Two of these plates, one at each end of the flexion axis, carry the gears at the base of a robot thumb. Datum: the middle of that axis (Y); X points away from the palm.

Each plate sits on the palm frame's face at y 8.9, the second one turned half round about X. Behind the plate the frame has a wall at x -17.2, and beside it one at z 12.2. The frame keeps 12 mm clear of the axis all round, so the plate reaches out beyond it. In the frame are two 2 mm dowels at x -15.1, z ±10, and M2 threads at (-10.6, ±9) and (-14.3, -3.6). On the axis the plate holds a ball bearing, 10 x 15 x 3 mm, from y 8.9 outward. Outside that comes a disc, 17 x 0.5 mm, with an angle sensor whose flat lead runs back to the frame. Inside, a thin gear guard with a skirt of 23.14 mm bore, ending at y 8.9, needs a seat; the gear in it is 21.2 mm across.

The gears push outward with 190 N and across with at most 540 N. Moving shells pass 12.1 mm from the axis, and a cover lies at y 13.6. The plate shows, so it must look finished. 800 a year.

This is a cantilever 4.3 mm thick, so stiffness picks the material: stainless 303, nearly three times as stiff as aluminium. It is milled from both faces and painted with its seats masked, and with them the tail's end, which has only 0.05 mm to the frame's wall.

The outline is a round end of 11.8 mm radius on a square tail that reaches 17.15 mm back. The two dowels stand 20 mm apart and take the cross force. The countersunk screws only hold against the 190 N outward, and two of them sit as near the axis as the frame allows.

The bearing's seat is bored 15.02 mm for retaining compound. A lip 0.8 mm thick, open to 14 mm, stops the outer ring, so the outward thrust ends in metal. Outside it a 0.5 mm recess takes the disc, and a groove of 2 x 0.8 mm leads the sensor's lead to the tail.

On the inner face a rim, 0.7 mm thick and about 1.1 high, carries the guard. It stops short of the rear, where the driving pinion comes in. The visible round edge has a 1 mm chamfer.

CAD program (build123d, mm):

```python
"""Base cheek."""

import math
from collections import namedtuple
from types import SimpleNamespace as Sizes
from build123d import *

KNUCKLE_MOTOR = Sizes(name="Knuckle motor", d=12, length=26, shaft=3, tail=3, reach=0, ratio=100, constant=4.4, ohms=7.6, heat=1.5, grams=19, lock=(2, 3), driver="Driver board")
BASE_MOTOR = Sizes(name="Base motor", d=16, length=26, shaft=4, tail=3, reach=0, ratio=100, constant=5.8, ohms=4.3, heat=2, grams=34, lock=(2.5, 4), driver="Base driver board")
BOND, SLIP = 0.03, 0.02  # play for the bond: all round between rim and guard, and on the diameter of the bearing's seat
LEAD_IN, SEAT_LEAD = 0.3, 0.2  # the second where a wall is thin
KNUCKLE = Sizes(name="Knuckle", k=1, motor=KNUCKLE_MOTOR, module=0.5, pinion=10, wheel=32, vee=15, offset=3.25, nose=21.1,
                mitre_module=0.85, mitre_face=0.4, mitre_r=5.3, mitre_edge=0.8, mitre_run_out=0.12, washer="Small", guard_bore=12,
                pinion_end=8.8, steady=(3, 6.5, 6), steadies=2, bearing=(5, 8, 1.6), inner=7, hub_end=8.4, outer=10, radius=9.1, tail=17.8, cap=7.5, cap_depth=0.4,
                pin=(2.5, 12), trunnion=3, screw=6, screws=((-7.9, 6.4), (-12, 2.4)), dowels=((-15.7, 7), (-7.5, -7.1)), groove=-1.7)
BASE = Sizes(name="Base", k=4 / 3, motor=BASE_MOTOR, module=0.6, pinion=11, wheel=35, vee=-20, offset=4.2, nose=21.6,
             mitre_module=1, mitre_face=0.33, mitre_r=6.1, mitre_edge=0, mitre_run_out=0.5, washer="Base", guard_bore=16,
             pinion_end=11.3, steady=(4, 5.5, 10), steadies=1, bearing=(10, 15, 3), inner=8.9, hub_end=11.5, outer=13.2, radius=11.8, tail=17.2, cap=17, cap_depth=0.5,
             pin=(3, 16), trunnion=4, screw=8, screws=((-10.6, 9), (-10.6, -9), (-14.3, -3.6)), dowels=((-15.1, 10), (-15.1, -10)), groove=0)
PIN_PLAY = 0.01  # of a dowel in its reamed hole
GUARD_SHEET = 0.2
RIM_HEIGHT = 0.8  # times k: of the rim on a cheek that carries the guard
CHEEK_CONE = (6, 4.1, 2.8)  # not for this plate: a chamfer that only the knuckles' cheeks have
CHEEK_EDGE = 1  # chamfer round the cheeks of the thumb's base
DOWEL = (2, 2.5)
GROOVE = (2, 0.8)  # width and depth of the way for a sensor's flex lead
PITCH = {1.6: 0.35, 2: 0.4, 2.5: 0.45, 3: 0.5}
CLEAR = {1.6: 1.8, 2: 2.2, 2.5: 2.7, 3: 3.2}
SUNK_HEAD = {1.6: 3, 2: 4.48, 2.5: 5.6, 3: 6.72}
REAMER_ROOM = 0.6
X, Y, Z = Vector(1, 0, 0), Vector(0, 1, 0), Vector(0, 0, 1)
ALONG_Y = Location(Plane((0, 0, 0), x_dir=-X, z_dir=Y))  # a wheel's own Z on the flexion axis
Bore = namedtuple("Bore", "kind at way d depth lead", defaults=[0])  # lead: the chamfer at its mouth; kind: drill, tap, sink (d is the screw's), ream (through), thread (through), dowel (reamed, blind), seat (a fit with a floor), spot (flat, no fit)


def point(place, *p):
    return (place * Pos(*p)).position


def heading(place, way):
    return point(place, *way) - place.position


def turned(outline, place=Location(), mode=Mode.ADD):
    """Revolves (radius, height) points about the Z of place."""
    face = Face(Wire.make_polygon([(r, 0, z) for r, z in outline]))
    revolve(place * face, Axis(place.position, heading(place, Z)), mode=mode)


def drill(holes):
    for kind, at, way, d, depth, lead in holes:
        r = d / 2
        if kind in ("tap", "dowel"):
            core, run_out = (r - PITCH[d] / 2, depth + 2 * PITCH[d]) if kind == "tap" else (r - 0.05, depth + REAMER_ROOM)
            outline = [(r, 0), (r, depth), (core, depth), (core, run_out), (0, run_out + core * math.tan(math.radians(20)))]
        elif kind == "sink":
            head, r = SUNK_HEAD[d] / 2, CLEAR[d] / 2
            outline = [(head, 0), (r, head - r), (r, depth), (0, depth)]
        else:
            outline = [(r, 0), (r, depth), (0, depth + r * math.tan(math.radians(20)) * (kind == "drill"))]
        if lead:
            outline[:1] = [(r + lead, 0), (r, lead)]
        turned([(0, 0), *outline], Location(Plane(at, z_dir=way)), Mode.SUBTRACT)


def block(x, y, z, mode=Mode.ADD, place=Location()):
    """A box between pairs of coordinates."""
    with Locations(place * Pos(sum(x) / 2, sum(y) / 2, sum(z) / 2)):
        Box(abs(x[1] - x[0]), abs(y[1] - y[0]), abs(z[1] - z[0]), mode=mode)


def prism(sketch, way, start, end, mode=Mode.ADD, place=Location()):
    """Extrudes a sketch drawn as seen along X (y, z), Y (x, z) or Z (x, y) from start to end."""
    plane = Plane.YZ if way == X else Plane.XZ if way == Y else Plane.XY
    return extrude(place * Pos(way * start) * Location(plane) * sketch, end - start, dir=heading(place, way), mode=mode)


def eye(radius, end, centre=0):
    """A strap with a round end about centre, cut square at x = end."""
    with BuildSketch() as s:
        with Locations((centre, 0)):
            Circle(radius)
        with Locations(((centre + end) / 2, 0)):
            Rectangle(abs(end - centre), 2 * radius)
    return s.sketch


def cheek_holes(d):
    thick = d.outer - d.inner
    seat, lip = (d.bearing[1], d.bearing[0] + 0.5) if d is KNUCKLE else (d.bearing[1] + SLIP, d.bearing[1] - 1)
    return [Bore("seat", (0, d.inner, 0), Y, seat, d.bearing[2], LEAD_IN), Bore("spot", (0, d.outer, 0), -Y, lip, thick),
            Bore("spot", (0, d.outer, 0), -Y, d.cap + 0.1, d.cap_depth), *(Bore("ream", (x, d.inner, z), Y, DOWEL[0] + PIN_PLAY, thick, SEAT_LEAD) for x, z in d.dowels),
            *(Bore("sink", (x, d.outer, z), -Y, 2, thick) for x, z in d.screws)]


bored = True
d = BASE
bored = bored

rim, room, seat = d.inner - RIM_HEIGHT * d.k, d.module * (d.wheel / 2 + 0.2) + 0.2, d.radius - GUARD_SHEET - 2 * BOND
with BuildPart() as p:
    turned([(room, rim), (seat, rim), (seat, d.inner), (room, d.inner)], ALONG_Y)
    block((-d.tail, -0.62 * d.radius), (0, d.inner), (-d.radius, d.radius), Mode.SUBTRACT)
    prism(eye(d.radius, -d.tail + 0.05), Y, d.inner, d.outer)
    if d is BASE:
        r, y = d.radius, d.outer
        turned([(r - CHEEK_EDGE, y), (r, y - CHEEK_EDGE), (r + 1, y - CHEEK_EDGE), (r + 1, y)], ALONG_Y, Mode.SUBTRACT)
        block((0.05 - d.tail, 0), (d.inner, y), (-r, r))
    else:
        centre, start, depth = CHEEK_CONE
        edge = 2 * d.radius - start
        revolve(Face(Wire.make_polygon([(start, d.outer), (edge, d.outer), (edge, d.outer - 2 * depth)])).rotate(axis := Axis((-centre, 0, 0), Y), -80), axis, 160, mode=Mode.SUBTRACT)
    block((-d.tail, 0), (d.outer - GROOVE[1], d.outer), (d.groove - GROOVE[0] / 2, d.groove + GROOVE[0] / 2), Mode.SUBTRACT)
    if bored:
        drill(cheek_holes(d))

result = p.part
```
